Each load wheel of a pallet truck runs on a fixed 20 mm axle between two steel side plates, 100 mm apart. Design the core of the wheel.

- Two sealed 6004 ball bearings (20 × 42 × 12 mm) carry it. Their inner rings are held 56 mm apart by a spacer tube of 26 mm outside diameter.
- Between bearings and side plates sit 10 mm spacers.
- A polyurethane tread, 10 mm thick, will be moulded onto the core; the finished wheel is 80 mm across.
- Worst load: 3.5 kN on one wheel, with the pallet off centre. The outer rings turn with the wheel and must not creep.
- Dry halls with smooth concrete floors.
- 1,200 a year.

Wheel diameter and tread leave a core of 60 mm, and the spacers leave 80 mm of length. That is a thick tube, so I turn it from S355 tube and save drilling out a solid bar 1,200 times a year.

Each end gets a bearing seat 12 mm deep, so the bearings end flush and their inner faces are 56 mm apart, as the spacer asks. The seats are 41.98 mm in diameter for a light press fit. With the load always pointing up from the floor and the outer ring turning, a loose ring would creep.

Between the seats the bore narrows to 36 mm. That makes 3 mm shoulders for the outer rings and still clears the 26 mm spacer by 5 mm all round. The wall is 9 mm over the bearings and 12 mm in the middle. Each bearing takes half the load, 1.75 kN.

The outside is a plain cylinder for the tread to bond to, with 0.5 mm chamfers at the ends.

The model, in build123d:

```python
"""Roller hub."""

import math
from build123d import *

ROLLER_HALF = 40
ROLLER_HUB_R = 30


def shifted(corners, inset, closed=True):
    """Corners (x, y, radius) with each edge moved to its left by inset: one number, or one for each edge."""
    points = [Vector(c[0], c[1]) for c in corners]
    count = len(points)
    insets = inset if isinstance(inset, list) else [inset] * count
    moved = []
    for i, (p, corner) in enumerate(zip(points, corners)):
        before, after = (p - points[i - 1]).normalized(), (points[(i + 1) % count] - p).normalized()
        if not closed and i in (0, count - 1):
            way = before if i else after
            moved.append((p.X - way.Y * insets[i], p.Y + way.X * insets[i], 0))
            continue
        turn = before.cross(after).Z
        q = p + (after * insets[i - 1] - before * insets[i]) / turn
        radius = corner[2] if len(corner) > 2 else 0
        moved.append((q.X, q.Y, radius and radius - math.copysign(1, turn) * min(insets[i - 1], insets[i], key=abs)))
    return moved


def edges_through(corners, closed=True):
    """Lines and tangent arcs through corners (x, y) or (x, y, radius)."""
    points, turns = [Vector(c[0], c[1]) for c in corners], []
    for i, (p, corner) in enumerate(zip(points, corners)):
        if len(corner) > 2 and corner[2]:
            before, after = (p - points[i - 1]).normalized(), (points[(i + 1) % len(points)] - p).normalized()
            half = math.radians(before.get_angle(after)) / 2
            reach, crest = corner[2] * math.tan(half), corner[2] * (1 / math.cos(half) - 1)
            turns.append([p - before * reach, p + (after - before).normalized() * crest, p + after * reach])
        else:
            turns.append([p])
    edges = []
    for this, following in zip(turns, turns[1:] + (turns[:1] if closed else [])):
        edges += [Edge.make_three_point_arc(*this)] if len(this) == 3 else []
        edges += [Edge.make_line(this[-1], following[0])] if (this[-1] - following[0]).length > 1e-6 else []
    return edges


def outline(corners, inset=0):
    """A sketch face through corners that run anticlockwise."""
    return Face(Wire(edges_through(shifted(corners, inset) if inset else corners)))


def bevelled(profile):
    """The points of a turned profile; a corner's third number is its chamfer."""
    points, out = [Vector(c[0], c[1]) for c in profile], []
    for i, (p, corner) in enumerate(zip(points, profile)):
        beside = (points[i - 1], points[(i + 1) % len(points)])
        out += [p + (q - p).normalized() * corner[2] for q in beside] if len(corner) > 2 else [p]
    return [(p.X, p.Y) for p in out]


def turned(profile, plane=Plane.XY, mode=Mode.ADD):
    """Revolves corners (radius, z) about the plane's normal."""
    section = Plane(plane.origin, plane.x_dir, -plane.y_dir) * outline(bevelled(profile))
    return revolve(section, Axis(plane.origin, plane.z_dir), mode=mode)


ROLLER_SEAT = ROLLER_HALF - 12
ROLLER_BORE_R = 20.99
ROLLER_HUB = [(18, -ROLLER_SEAT), (ROLLER_BORE_R, -ROLLER_SEAT), (ROLLER_BORE_R, -ROLLER_HALF, 0.5), (ROLLER_HUB_R, -ROLLER_HALF, 0.5),
              (ROLLER_HUB_R, ROLLER_HALF, 0.5), (ROLLER_BORE_R, ROLLER_HALF, 0.5), (ROLLER_BORE_R, ROLLER_SEAT), (18, ROLLER_SEAT)]  # seats for two 6004
profile = ROLLER_HUB

with BuildPart() as piece:
    turned(profile)

result = piece.part
```
